The front of a small balancing robot's housing, white and without holes, must let 247 blue dots shine through and hide them when dark; 20,000 are needed a year. Measured from the wheel axle, it continues a back half 127.7 mm wide, whose side outline joins R41, centred 4 ahead, to R10.5, centred 112.5 higher, with a seam at the top; side panels with lips 4.5 deep close its ends 2.65 inside that outline, and the display, 120.8 x 84 with 3 mm light cells, lies 1.3 behind the front face, centred 74 up. It is held from behind at frame ears 35.2 each side of the middle (6.3 ahead, 115.3 up) and panel ears 55 each side (34.2 ahead, 4 down), must clear tyres of R40 that run 38.5 to 48.5 from the middle, can lean on frame edges about 8 behind its lower front, and takes 100 N on top from a child's hand.

The wall itself has to be the diffuser, so I mould it in white light-diffusing polycarbonate, which is also tough enough for a child's hand. It is 2.5 mm thick, and 1.2 over the display, which leaves 0.1 to the light cells. Below the display the wall thickens again over a short ramp, so the melt can enter at the thick foot and rise through the thin field.

Everything inside points square to the front flank, and the piece leaves a plain two-part mould. Four bosses, 4.8 across with 1.85 pilots, take screws from behind, so none shows. Two ribs, 1.2 thick, reach back to the frame's edges; without them a push on the lower front would close the 1.2 mm gap to the tyres. A tongue, 1.1 thick, reaches about 1.7 past the seam under the back half and keeps the seam level. One short rib at each side supports the panel's lip. The outer side edges are rounded to 1.5.

The model, in build123d:

```python
"""Shell, drawn in side view: X toward the back, Y up, Z along the wheel axle, which is the origin."""

import math
from build123d import *

DRAFT, LONG_DRAFT = 1, 0.6
GAP = 0.15  # seam between outer pieces
COUNTERBORE = 4.6
BOSS_D = 4.8
BOSS_L = 7.5
HARD_PILOT = 1.85  # in polycarbonate and in glass-filled polyamide
WIDTH, SHELL_WALL, RIM_R = 127.7, 2.5, 1.5
LOW_R, TOP_R = 41, 10.5
MID_X, LOW_Y, TOP_Y = -4, 0, 112.5  # the teardrop's centre line lies ahead of the axle
FRONT_END = -45
FLANK = math.degrees(math.asin((LOW_R - TOP_R) / (TOP_Y - LOW_Y)))
LAP_T, LAP_L = 1.1, 1.7  # the front half's tongue under the seam
SCREEN_T, SCREEN_RAMP = 1.2, 4  # the wall over the display, and the length in which it thickens again below
RIB_T, SADDLE_SPAN, SADDLE_DEPTH = 1.2, (-7, 18), 9.5  # two ribs rest on the frames' edges and keep the front clear of the tyres
LEDGE_L = 6
FRONT_LEDGES = [14]
NOSE_SEAT = (110.4, 7.5)
FRONT_FOOT_SEAT = (-12, 13)
BACK_FOOT_SEAT = (-20, 12)
FOOT_SCREW_Z = 55
LIP_DEPTH = 4.5
LIP_WALL = 1.6
FRAME_IN, FRAME_WALL = 34.2, 2
FRAME_MID = FRAME_IN + FRAME_WALL / 2
FRAME_FOOT = -27.5
FRAME_WAIST, FRAME_HEEL, FRAME_TOE = (-6.5, 6, 28.8), (14, FRAME_FOOT + 6.5, 6.5), (-16, FRAME_FOOT + 6.5, 6.5)  # circles of the outline
NECK_R = 1.4
FACE_SIZE = (120.8, 84)
FACE_AT = 65.4
UP = (Align.CENTER, Align.CENTER, Align.MIN)


def polar(radius, angle, centre=(0, 0)):
    return (centre[0] + radius * math.cos(math.radians(angle)), centre[1] + radius * math.sin(math.radians(angle)))


def below(radius, angle):
    """A point so many degrees behind straight down from the axle."""
    return polar(radius, angle - 90)


def bearing(a, b):
    return math.degrees(math.atan2(b[1] - a[1], b[0] - a[0]))


BACK = Plane((*polar(LOW_R, FLANK, (MID_X, LOW_Y)), 0), x_dir=(0, 0, -1), z_dir=(*polar(1, FLANK), 0))
FACE = Plane((*polar(LOW_R, 180 - FLANK, (MID_X, LOW_Y)), 0), x_dir=(0, 0, 1), z_dir=(*polar(1, 180 - FLANK), 0))


def in_flank(flank, z, at, depth):
    """A place so far along the axle, up a flank and under its face; its own z points out of the flank."""
    return flank * Pos(flank.x_dir.Z * z, at, -depth)


def nose_seat(side=1):
    return in_flank(FACE, side * FRAME_MID, *NOSE_SEAT)


def front_foot_seat(side=1):
    return in_flank(FACE, side * FOOT_SCREW_Z, *FRONT_FOOT_SEAT)


def slope(length, angle=DRAFT):
    return abs(length) * math.tan(math.radians(angle))


def cone(d, root, tip, draft=DRAFT, mode=Mode.ADD):
    """A round boss from height root to tip, where it is d across; it widens toward the root by its draft."""
    radii = [d / 2 + slope(tip - root, draft), d / 2][:: 1 if tip > root else -1]
    with Locations((0, 0, min(root, tip))):
        if draft:
            Cone(*radii, abs(tip - root), align=UP, mode=mode)
        else:
            Cylinder(d / 2, abs(tip - root), align=UP, mode=mode)


def bore(d, mouth, floor, draft=0, lead=0):
    """A cored hole, d across at its floor, with a lead-in chamfer at its mouth."""
    cone(d, mouth, floor, draft, Mode.SUBTRACT)
    if lead:
        cone(d, mouth, mouth + math.copysign(lead, floor - mouth), 45, Mode.SUBTRACT)


def belt(circles, z=0, grow=0):
    """The face that a belt round these circles (x, y, radius; anticlockwise) encloses."""
    circles = [((x, y), r + grow) for x, y, r in circles]
    following = circles[1:] + circles[:1]
    normals = [bearing(a, b) - math.degrees(math.acos((r - s) / math.dist(a, b))) for (a, r), (b, s) in zip(circles, following)]
    edges = []
    for k, ((a, r), (b, s)) in enumerate(zip(circles, following)):
        start, end = normals[k - 1], normals[k]
        arc = [(*polar(r, angle, a), z) for angle in (start, start + (end - start) % 360 / 2, end)]
        edges += [Edge.make_three_point_arc(*arc), Edge.make_line(arc[2], (*polar(s, end, b), z))]
    return Face(Wire(edges))


def teardrop(inset, z=0):
    return belt([(MID_X, LOW_Y, LOW_R), (MID_X, TOP_Y, TOP_R)], z, -inset)


def frame_outline(z=0, grow=0):
    """Up the back from the heel, by a lug for the back shell's screw, to a neck under the nose, and down the front."""
    lug = in_flank(BACK, 0, BACK_FOOT_SEAT[0], BACK_FOOT_SEAT[1] + BOSS_D / 2 + 0.3).position
    neck = in_flank(FACE, 0, NOSE_SEAT[0] - COUNTERBORE / 2 - NECK_R - 0.4, NOSE_SEAT[1] + NECK_R + 0.1).position
    return belt([FRAME_HEEL, (lug.X, lug.Y, BOSS_D / 2), (neck.X, neck.Y, NECK_R), FRAME_WAIST, FRAME_TOE], z, grow)


def shell_sector(end, reach=200):
    """The side view's share of one half: from the nose's seam round to its lower end."""
    side = math.copysign(1, end)
    seam = MID_X + side * GAP / 2
    return Face(Wire.make_polygon([(0, 0), below(reach, end), (side * reach, reach), (seam, reach), (seam, TOP_Y / 2)][:: int(side)]))


def shell_wall(end):
    with BuildPart() as wall:
        extrude(teardrop(0), WIDTH / 2, both=True)
        ends = wall.faces().sort_by(Axis.Z)
        fillet(ends[0].edges() + ends[-1].edges(), RIM_R)
        extrude(teardrop(SHELL_WALL), WIDTH / 2, both=True, mode=Mode.SUBTRACT)
        extrude(shell_sector(end), WIDTH / 2, both=True, mode=Mode.INTERSECT)
    return wall.part


def shell_lap(grow=0):
    """The tongue under the seam."""
    root = FACE.to_local_coords(Vector(MID_X, TOP_Y + TOP_R - SHELL_WALL))
    with BuildPart() as lap:
        with BuildSketch(FACE.offset(root.Z + 0.5)):
            with Locations((0, root.Y + LAP_T / 2 - grow)):
                Rectangle(WIDTH - 2 * (LIP_DEPTH + 0.5 - grow), LAP_T + 4 * grow)
        extrude(amount=-0.5 - LAP_L - grow, taper=DRAFT)
    return lap.part


def screen_recess():
    """The room that the display takes out of the front wall."""
    size, ramp = [side + 2 * GAP for side in FACE_SIZE], SHELL_WALL - SCREEN_T
    with BuildPart() as recess:
        with BuildSketch(FACE.offset(-SCREEN_T)):
            with Locations((0, FACE_AT)):
                Rectangle(*size)
        with BuildSketch(FACE.offset(-SHELL_WALL)):
            with Locations((0, FACE_AT - (SCREEN_RAMP - ramp / 2) / 2)):
                Rectangle(size[0] + 2 * ramp, size[1] + SCREEN_RAMP + ramp / 2)
        loft(ruled=True)
    return recess.part


def ledges(flank, heights):
    """Short ribs on which the panels' lips bear, tapered to lead them in."""
    with BuildPart() as ribs:
        with BuildSketch(flank.offset(-SHELL_WALL)):
            with Locations(*[(side * (WIDTH / 2 - LIP_DEPTH - LEDGE_L / 2), at) for side in (-1, 1) for at in heights]):
                Rectangle(LEDGE_L, RIB_T + 0.3)
        extrude(amount=-GAP - LIP_WALL, taper=3)
    return ribs.part


def front_fittings():
    """The saddle ribs and the four bosses inside the front half."""
    with BuildPart() as fittings:
        with BuildSketch(FACE.offset(-SADDLE_DEPTH)):
            with Locations(*[(side * FRAME_MID, sum(SADDLE_SPAN) / 2) for side in (-1, 1)]):
                Rectangle(RIB_T, SADDLE_SPAN[1] - SADDLE_SPAN[0])
        extrude(amount=SADDLE_DEPTH, taper=-LONG_DRAFT)
        extrude(frame_outline(grow=0.05), WIDTH / 2, both=True, mode=Mode.SUBTRACT)
        with Locations(*[seat(side) for seat in (nose_seat, front_foot_seat) for side in (-1, 1)]):
            cone(BOSS_D, FRONT_FOOT_SEAT[1], 0)
        extrude(teardrop(SCREEN_T - 0.2), WIDTH / 2, both=True, mode=Mode.INTERSECT)
    return fittings.part


# The front half, in a light-diffusing white. The blue dots shine through its unbroken wall, which is thinned over the light grid.
with BuildPart() as shell:
    add(shell_wall(FRONT_END))
    add(screen_recess(), mode=Mode.SUBTRACT)
    add([shell_lap(), ledges(FACE, FRONT_LEDGES), front_fittings()])
    for seat, depth in ((nose_seat, NOSE_SEAT[1] - SHELL_WALL + 0.2), (front_foot_seat, BOSS_L)):
        with Locations(seat(-1), seat(1)):
            bore(HARD_PILOT, 0, depth, lead=0.3)

result = shell.part
```
